- Needed: 100,000 a year, to stand a small gear motor on a machine plate.
- Datum: output axis in the gearbox's mounting face; x towards the motor, y up.
- Gearbox: four M3 threads at x -9 and 24, y ±9, for M3 x 8 countersunk screws with 5 mm heads. The heads must lie below the front, because a nut runs up to it.
- The output screw, 6 mm, passes through at the datum.
- Behind the face the box reaches down to y = -16, and back 24 mm.
- Machine plate: top at y = -22.5, M4 clearance holes at x -9 and 24, 11 and 22 mm behind the face. Screws come from below; there is no access from above.
- Load: 200 N along the output axis, either way. A jam gives up to 435 N and must not fold it.
- Room: 52 mm wide, 45 mm high. Indoors, dry.

The load acts 22.5 mm above the plate, so this is a bending job. An angle in 2 mm S355 does it, stamped and folded in a progressive die and then zinc plated. The foot runs back under the box and its M4 holes are tapped, since nobody can hold a nut there. It leaves 4.5 mm below the box, so screws may enter 6 mm.

The weakest section is the foot at its first holes: 46 - 8 = 38 mm wide, modulus 38 × 2²/6 = 25.3 mm³. A jam gives 435 × 21.5/25.3 = 370 MPa, slightly over the 355 MPa yield, so it can leave a slight set; 1.5 mm sheet would fold.

The inside bend radius is 3 mm, and the nearest holes keep 5 mm or more from the bend, so they stay round. Countersinks 6 mm wide put the heads 0.2 mm below the front. An 11 mm hole clears the output screw; a 10 mm hole lies 15 mm beside it.

The model, in CadQuery:

```python
"""Bracket. Origin on the output axis in the front face."""

import cadquery as cq

MOUNT_X, MOUNT_DX, MOUNT_DY = 7.5, 33, 18  # standard face of 46 x 32 worm gearboxes: 4 x M3 on 33 x 18
MOUNTS = [(MOUNT_X + i * MOUNT_DX / 2, j * MOUNT_DY / 2) for j in (1, -1) for i in (-1, 1)]
M3_SINK = 6
M3_CLEAR = 3.4
SHEET, BEND_R, BRACKET_W, BRACKET_R, EDGE_ROLL = 2, 3, 46, 2, 0.4
AXIS_H, BRACKET_H, FOOT_L = 22.5, 38.5, 30
WINDOWS = [(0, 11), (2 * MOUNT_X, 10)]  # x, diameter
M4, FOOT_ROWS = 4, (13, 24)  # the foot is tapped, for screws from below that enter 6 at most; rows from the front
FOOT_HOLES = [(x, row) for x, _ in MOUNTS[:2] for row in FOOT_ROWS]

section = [
    (-AXIS_H, 0),
    (BRACKET_H - AXIS_H, 0),
    (BRACKET_H - AXIS_H, -SHEET),
    (SHEET - AXIS_H, -SHEET),
    (SHEET - AXIS_H, -FOOT_L),
    (-AXIS_H, -FOOT_L),
]

bracket = (
    cq.Workplane("YZ", origin=(MOUNT_X, 0, 0))
    .polyline(section)
    .close()
    .extrude(BRACKET_W / 2, both=True)
    .edges(cq.selectors.NearestToPointSelector((MOUNT_X, SHEET - AXIS_H, -SHEET)))
    .fillet(BEND_R)
    .edges("|X and <Y and >Z")
    .fillet(BEND_R + SHEET)
    .edges("(|Z and >Y) or (|Y and <Z)")
    .fillet(BRACKET_R)
    .edges(">Y and >Z")
    .fillet(EDGE_ROLL)  # runs on all round the outer face
)

for x, diameter in WINDOWS:
    bracket = bracket.faces(">Z").workplane(origin=(0, 0, 0)).pushPoints([(x, 0)]).hole(diameter)

bracket = (
    bracket.faces(">Z")
    .workplane(origin=(0, 0, 0))
    .pushPoints(MOUNTS)
    .cskHole(M3_CLEAR, M3_SINK, 90)
    .faces("<Y")
    .workplane(origin=(0, 0, 0))
    .pushPoints([(x, -row) for x, row in FOOT_HOLES])
    .hole(M4)
)

result = bracket
```
